A robotic mower has two bodies that roll against each other about a lengthwise axis. This part holds the joint's bearings on the rear body. Datum: the rear body's front wall and the roll axis, forward positive.

- The moulded wall has a 38.5 mm hole on the axis and four M5 bolts, 30 mm to each side and 30 above and below. Behind the wall the hole's width stays free to -30 mm.
- Two plain bushes, 25 x 28 mm, with bodies 20 mm long and flanges 35 x 1.5, carry a steel pivot that is made to suit. The front flange's face lies at 16.5. An O-ring, 24 x 2 mm, sits in the bore between the bushes and seals it on the pivot.
- Rubber sleeves, 8 x 15 x 13 mm, end the roll, one 42 mm to each side of the axis. They are struck between 9.5 and 19 mm, one at a time, with up to 620 N.
- Moments of 30 N m in pitch and 30 N m in yaw, at worst together.
- The wall and its bolts must stay watertight under a hose.

1,500 a year.

The two moments, 42 N m together, want the bushes far apart, so the tube uses the room on both sides of the wall, from -30 to 15 mm. The bushes' middles are then 25 mm apart and take 1,700 N each, or 3.4 MPa on 25 x 20 mm.

Tube, plate and pegs in one piece suit die casting in A380. The bore can be cored from both ends and is then bored through to 28 mm in one pass, so the bushes line up. The wall around it is 4 to 4.8 mm. Both ends of the bore have a chamfer of 0.5 mm; without it a bush is pressed in over a sharp corner and its flange may not seat.

A plate of 102 x 72 x 6 mm spreads the load over the moulded wall. Its back has a groove for a 62 mm O-ring round the hole and a small ring seat at every bolt.

Two 8 mm pegs carry the rubber sleeves. They are cored from behind to keep the casting even. With 620 N at 8.25 mm from the plate, the root sees about 83 MPa, roughly half the alloy's yield. That is without the notch: in a sharp corner the peak is more than twice as high and passes the yield of about 160 MPa. So the root has a radius of 1 mm, which holds the peak to about 150 MPa; the rubber gives way to it.

The model, in build123d:

```python
"""Pivot housing."""

import math
from build123d import *

SIDES = (1, -1)
M5_HOLE = 5.5
BOLT_RING_SEAT = (8.6, 1.15)
O_RING_D = 62
O_GROOVE_W = 2.8
O_GROOVE_H = 1.5
FLANGE_T = 6
FLANGE_BOLT = 30
HOUSING = (102, 72)
HOUSING_BOLT = FLANGE_BOLT
HOUSING_ENDS = (-30, 15)
BUSH_OD = 28
PEG_X = 42
PEG_D = 8
PEG_ROOT_R = 1  # keeps the notch's peak stress below the yield
BUFFER_L = 13


def slope(degrees):
    return math.tan(math.radians(degrees))


def oblong(width, length, radius, x=0, y=0):
    return [(x + a * width / 2, y + b * length / 2, radius) for a, b in ((1, -1), (1, 1), (-1, 1), (-1, -1))]


def set_in(corners, inset, z=0):
    """For each corner (x, y, radius) of a counter-clockwise outline that is set in: its tip and radius, the ways in and out, and the turn."""
    points = [Vector(c[0], c[1], z) for c in corners]
    for k, corner in enumerate(corners):
        a, b = (points[k] - points[k - 1]).normalized(), (points[(k + 1) % len(points)] - points[k]).normalized()
        turn, na, nb = math.atan2(a.cross(b).Z, a.dot(b)), Vector(-a.Y, a.X), Vector(-b.Y, b.X)
        radius = max(corner[2] - math.copysign(1, turn) * inset, 0.5) if len(corner) > 2 and corner[2] else 0
        yield points[k] + (na + nb) * (inset / (1 + na.dot(nb))), radius, a, b, turn


def outline(corners, inset=0, z=0):
    """A face through corners (x, y, radius), set in by inset."""
    runs = []
    for tip, radius, a, b, turn in set_in(corners, inset, z):
        if radius:
            reach = radius * math.tan(abs(turn) / 2)
            runs.append((tip - a * reach, tip + (b - a).normalized() * radius * (1 / math.cos(turn / 2) - 1), tip + b * reach))
        else:
            runs.append((tip,))
    edges = []
    for before, run in zip([runs[-1], *runs], runs):
        edges.append(Edge.make_line(before[-1], run[0]))
        if len(run) == 3:
            edges.append(Edge.make_three_point_arc(*run))
    return Face(Wire(edges))


def section(*corners):
    """A half section (radius, z, corner radius) to revolve about Z."""
    return Plane.XZ * outline(corners)


def tiers(corners, *levels):
    """A body of one outline, ruled through levels (z, inset)."""
    return Solid.make_loft([outline(corners, inset, z).outer_wire() for z, inset in levels], ruled=True)


def drafted(corners, base, tip, inset=0, draft=1.0):
    """A body that narrows from its base toward its tip."""
    return tiers(corners, (base, inset), (tip, inset + abs(tip - base) * slope(draft)))


def pin(x, y, tip, root, d, draft=0.0):
    """A round boss or core, d across at its tip and wider toward its root."""
    plane, length = Plane((x, y, tip), x_dir=(1, 0, 0), z_dir=(0, 0, math.copysign(1, root - tip))), abs(root - tip)
    return Solid.make_cone(d / 2, d / 2 + length * slope(draft), length, plane) if draft else Solid.make_cylinder(d / 2, length, plane)


def square_of(x, y=None):
    return [p[:2] for p in oblong(2 * x, 2 * (y or x), 0)]


def bolt_ring_seats(places):
    return [pin(x, y, BOLT_RING_SEAT[1], -1, BOLT_RING_SEAT[0], 2) for x, y in places]


def o_ring_groove(bore=O_RING_D):
    r = bore / 2 - 0.3
    return section((r - 0.1, -1), (r + O_GROOVE_W + 0.1, -1), (r + O_GROOVE_W - 0.1, O_GROOVE_H), (r + 0.1, O_GROOVE_H))


def buffer_peg():
    """A peg about Z with draft, rounded at its root into the plate's face."""
    root, top = PEG_D / 2 + BUFFER_L * slope(1.5), FLANGE_T + BUFFER_L
    foot = root + PEG_ROOT_R + 1
    return Solid.revolve(section((0, FLANGE_T - 1), (foot, FLANGE_T - 1), (foot, FLANGE_T), (root, FLANGE_T, PEG_ROOT_R), (PEG_D / 2, top), (0, top)), 360, Axis.Z)


def pivot_housing_casting():
    """Origin on the rear body's front wall, on the roll axis; Z points forward."""
    back, front = HOUSING_ENDS
    with BuildPart() as housing:
        add(drafted(oblong(*HOUSING, 8), 0, FLANGE_T, 0, 2))
        revolve(section((0, back), (18, back), (18.8, 0), (18.8, FLANGE_T - 1), (18.2, front), (0, front)), Axis.Z)
        add([Pos(s * PEG_X, 0) * buffer_peg() for s in SIDES])
        revolve(o_ring_groove(), Axis.Z, mode=Mode.SUBTRACT)
        add(bolt_ring_seats(square_of(HOUSING_BOLT)), mode=Mode.SUBTRACT)
        add([pin(x, y, FLANGE_T, 0, M5_HOLE, 1.5) for x, y, _ in oblong(2 * HOUSING_BOLT, 2 * HOUSING_BOLT, 0)], mode=Mode.SUBTRACT)
        add([pin(s * PEG_X, 0, FLANGE_T + 6, 0, 3.5, 2) for s in SIDES], mode=Mode.SUBTRACT)
    return housing.part


def housing_bore():
    (back, front), r = HOUSING_ENDS, BUSH_OD / 2
    return [(r + 0.5, back), (r, back + 0.5), (r, front - 0.5), (r + 0.5, front)]  # a bush is pressed in from each end


with BuildPart() as housing:
    add(pivot_housing_casting())
    revolve(section((0, HOUSING_ENDS[0]), *housing_bore(), (0, HOUSING_ENDS[1])), Axis.Z, mode=Mode.SUBTRACT)

result = housing.part
```
